The front of a powered drawer in a hotel robot, and the face that guests see and lean on. Datum: floor under the drive axle, z up, front toward -y.

- It is carried by a plastic bin whose front wall stands at y = -130 at the bin's underside, z = 313, and leans 1 degree forward. Screws (M4) come from inside the bin at x ±130, z = 363 and 508.
- A soft foam strip round the body's opening has its free face at y = -100. The rim should just touch it.
- The cover above begins at z = 586.5. The one below ends at z = 268 in front and climbs to 286 toward the corners; in the slot over it a depth camera and two drop sensors reach up to z = 287 and look out forward and down. The sides are free to x ±210. Stay behind y = -200.
- Loads: 100 N downward on the front, and a closing force of up to 80 N against a hand.
- No sharp edge toward the guest.
- 1,500 a year.

A guest's hand may meet this face as the drawer runs out, so it is a crowned pillow with 20 mm edge radii and no handle. It measures 406 by 295 mm and leaves 2.5 mm to the cover above and 2 mm to the sensors below. ABS moulding gives that shape with 3 mm walls, and the sides taper by 1 degree for release.

The crown stands well ahead of the bin, so the four screw bosses are about 35 mm long. Plain posts of 9.2 mm would be slender at that length. Each has four drafted fins that spread toward the face. A 100 N push down at the front acts about 42 mm before the screws. Over their 145 mm spacing that pulls with 100 × 42 / 145 = 29 N, shared by two M4 inserts. A drawer that closes on a hand at the top of the rim, z = 584, pulls harder: 80 × 221 / 145 = 122 N on the same two, and near a corner mostly on one. M4 inserts in ABS hold several hundred newtons.

The rim ends at y = -99.8 and presses the foam by 0.2 mm, enough to touch without loading the drive. A shallow groove, 5 mm wide and 1.3 mm deep, crosses the lower part of the face.

Square edges at rim and groove would be sharp toward the guest, which the brief forbids. A closing drawer can press the rim on a hand with 80 N, and arms reach over it into the bin. So both edges of the rim are rounded by 1 mm and those of the groove by 0.5 mm. Of the rim's 3 mm, 1 mm stays flat and touches the foam. The mould's halves meet where the outer rounding begins, 1 mm ahead of the rim's end, and that line must be kept free of flash.

The groove ends at x ±187, short of the edge radius. Further out the face falls away faster, and the groove's end would leave a more acute edge. The upper door has the same groove, and its designer is asked to end it there too.

CAD program (build123d, mm):

```python
"""Lower door."""

import math
from functools import cache
from build123d import *

WALL = 3  # all large mouldings
DRAFT = 1
FAR = 320  # beyond the skin, in plan
SKY = 1040  # above it
DOOR_W, DOOR_R, DOOR_EDGE_R = 406, 34, 20
DOOR_PLAN = [(0, 0), (70, 1), (135, 5), (180, 13), (220, 40)]  # x, fall of the crown
DOORS = [(289, 295, (-166, -175, -172)), (619, 306, (-172, -173, -159))]  # z, height, face y at foot, middle and top
DOOR_STEP = [(-187, 51), (-155, 33), (155, 33), (187, 51)]  # it ends on the crown, short of the edge radius
GROOVE_W, GROOVE_DEEP = 5, 1.3
GROOVE_RADII = (1.5, 10, 10, 1.5) * 2  # the corners of its outline: ends and bends
GROOVE_EDGE_R, RIM_EDGE_R = 0.5, 1  # no sharp edge toward the guest
SHEET = 2
FRAME_FRONT = -95
DECK_ZS = (267, 597)
FRONT_Y = FRAME_FRONT - SHEET
GASKET_T = 3
GASKET_SQUEEZE = 0.2
DOOR_BACK = FRONT_Y - GASKET_T + GASKET_SQUEEZE
BOSS_D = 9.2
BOSS_DRAFT = 0.6
INSERT_D = 5.6
GUSSET, GUSSET_T = 9, 1  # reach, and thickness at the tip
TRAY_UP = 44
BIN = (350, 350, 224)
BIN_Y = 45
BIN_DRAFT = 1
BIN_UP, BIN_FRONT = TRAY_UP + SHEET, BIN_Y - BIN[1] / 2
DOOR_BOSSES = [(x, h) for x in (-130, 130) for h in (50, 195)]  # above the bin's underside


def figure(points, radii=None, grow=0):
    """A flat figure with straight sides; radii: {corner's index: radius}."""
    with BuildSketch() as sketch:
        with BuildLine():
            Polyline(*points, close=True)
        make_face()
        for i, r in (radii or {}).items():
            fillet(sketch.vertices().sort_by_distance((*points[i], 0))[0], r)
        if grow:
            offset(amount=grow, kind=Kind.INTERSECTION)
    return sketch.face()


def panel(x0, x1, y0, y1, r=0):
    return figure([(x0, y0), (x1, y0), (x1, y1), (x0, y1)], dict.fromkeys(range(4), r) if r else None)


def stripe(line, width, radii=()):
    """A band of even height along a line; radii: of its corners, along the lower side and back along the upper one."""
    return figure([(x, z - width / 2) for x, z in line] + [(x, z + width / 2) for x, z in line[::-1]], dict(enumerate(radii)))


def lengthwise(face, y0, y1):
    """A front view (x, z), drawn out from y0 to y1."""
    return Solid.extrude(Plane.XZ.offset(-y0) * face, (0, y1 - y0, 0))


def block(x0, x1, y0, y1, z0, z1):
    return Solid.make_box(x1 - x0, y1 - y0, z1 - z0, Plane((x0, y0, z0)))


def rod(at, way, d, length, taper=0):
    """A cylinder from a point along a direction; with taper (degrees) it widens."""
    plane = Plane(at, z_dir=way)
    if taper:
        return Solid.make_cone(d / 2, d / 2 + length * math.tan(math.radians(taper)), length, plane)
    return Solid.make_cylinder(d / 2, length, plane)


def depth_to(skin, at, way):
    """Where a ray from a point inside leaves the skin: (point, outward normal)."""
    way = Vector(way).normalized()
    return max(skin.find_intersection_points(Axis(at, way)), key=lambda hit: (hit[0] - Vector(at)).dot(way))


def gussets(foot, way, length):
    """Four drafted fins that spread from a boss's tip to its root."""
    root = (BOSS_D + 2 * GUSSET, GUSSET_T + 2 * length * math.tan(math.radians(BOSS_DRAFT)))
    sections = ((2, (BOSS_D - 1, GUSSET_T)), (length, root))
    return [Solid.make_loft([Face.make_rect(*size[::k], Plane(foot, z_dir=way).offset(up)).outer_wire() for up, size in sections], ruled=True) for k in (1, -1)]


def bosses(skin, feet, way, braced=False):
    """Bosses for M4 inserts, from their feet along a direction into the wall. The core thins the wall under them, against sink marks."""
    posts, cores = [], []
    for foot in feet:
        hit, n = depth_to(skin, foot, way)
        length = (hit - Vector(foot)).length + BOSS_D / 2
        under = lambda solid, depth: solid.split(Plane(hit - n * depth, z_dir=-n))
        boss = rod(foot, way, BOSS_D, length, BOSS_DRAFT)
        posts.append(under(boss.fuse(*gussets(foot, way, length)) if braced else boss, WALL / 2))
        cores.append(under(rod(foot, way, INSERT_D, length, -BOSS_DRAFT), 0.7 * WALL))
    add(posts)
    add(cores, mode=Mode.SUBTRACT)


def faired(points, steps, slope=False):
    """Points (or slopes) along the fair curve that these control points span, from the first to the last."""
    p = [points[0] * 2 - points[1], *points, points[-1] * 2 - points[-2]]
    out = []
    for k in range((len(points) - 1) * steps + 1):
        i = min(k // steps, len(points) - 2)
        t, u = k / steps - i, 1 - (k / steps - i)
        if slope:
            w = (-3 * u * u, 9 * t * t - 12 * t, 12 * u - 9 * u * u, 3 * t * t)
        else:
            w = (u**3, 3 * t**3 - 6 * t * t + 4, 3 * u**3 - 6 * u * u + 4, t**3)
        out.append(sum((p[i + j] * (w[j] / 6) for j in range(4)), Vector()))
    return out


def both_sides(half):
    """A half section that starts on the middle plane, with its mirror image."""
    return [Vector(-x, y, z) for x, y, z in half[:0:-1]] + [Vector(p) for p in half]


@cache
def door_skin(level, inset=0):
    """A crowned pillow that runs on past the door's rim."""
    z, height, face = DOORS[level]
    with BuildPart() as crown:
        for up, y in zip((-10, height / 2, height + 10), face):
            points = faired(both_sides([(x, y + fall + inset, 0) for x, fall in DOOR_PLAN]), 1)
            with BuildSketch(Plane.XY.offset(z + up)):
                with BuildLine():
                    Spline(*points)
                    Polyline(points[-1], (points[-1].X, 0), (points[0].X, 0), points[0])
                make_face()
        loft()
    with BuildPart() as skin:
        with BuildSketch(Plane.XZ.offset(-FRAME_FRONT)):
            add(door_outline(level, -inset))
        extrude(amount=100, taper=DRAFT)
        add(crown.part, mode=Mode.INTERSECT)
        fillet(skin.faces().sort_by(Axis.Y)[0].edges(), DOOR_EDGE_R - inset)
    return skin.part


def door_outline(level, grow=0):
    z, height, _ = DOORS[level]
    return panel(-DOOR_W / 2 - grow, DOOR_W / 2 + grow, z - grow, z + height + grow, DOOR_R + grow)


def bin_face(h):
    """y of the bin's front wall, so far above its underside."""
    return BIN_FRONT - h * math.tan(math.radians(BIN_DRAFT))


def door_feet(level):
    return [(x, bin_face(h + BOSS_D / 4), DECK_ZS[level] + BIN_UP + h) for x, h in DOOR_BOSSES]


level = 0

with BuildPart() as step:
    add(lengthwise(stripe([(x, DOORS[level][0] + z) for x, z in DOOR_STEP], GROOVE_W, GROOVE_RADII), -FAR, -120))
    add(door_skin(level).translate((0, GROOVE_DEEP, 0)), mode=Mode.SUBTRACT)
with BuildPart() as part:
    add(door_skin(level))
    add([block(-FAR, FAR, DOOR_BACK, 0, 0, SKY), step.part], mode=Mode.SUBTRACT)
    fillet(part.faces().sort_by(Axis.Y)[0].inner_wires().edges(), GROOVE_EDGE_R)  # the groove's mouth in the crown
    add(door_skin(level, WALL), mode=Mode.SUBTRACT)
    fillet(part.faces().sort_by(Axis.Y)[-1].edges(), RIM_EDGE_R)  # the rim, outside and inside
    bosses(door_skin(level), door_feet(level), (0, -1, 0), braced=True)

result = part.part
```
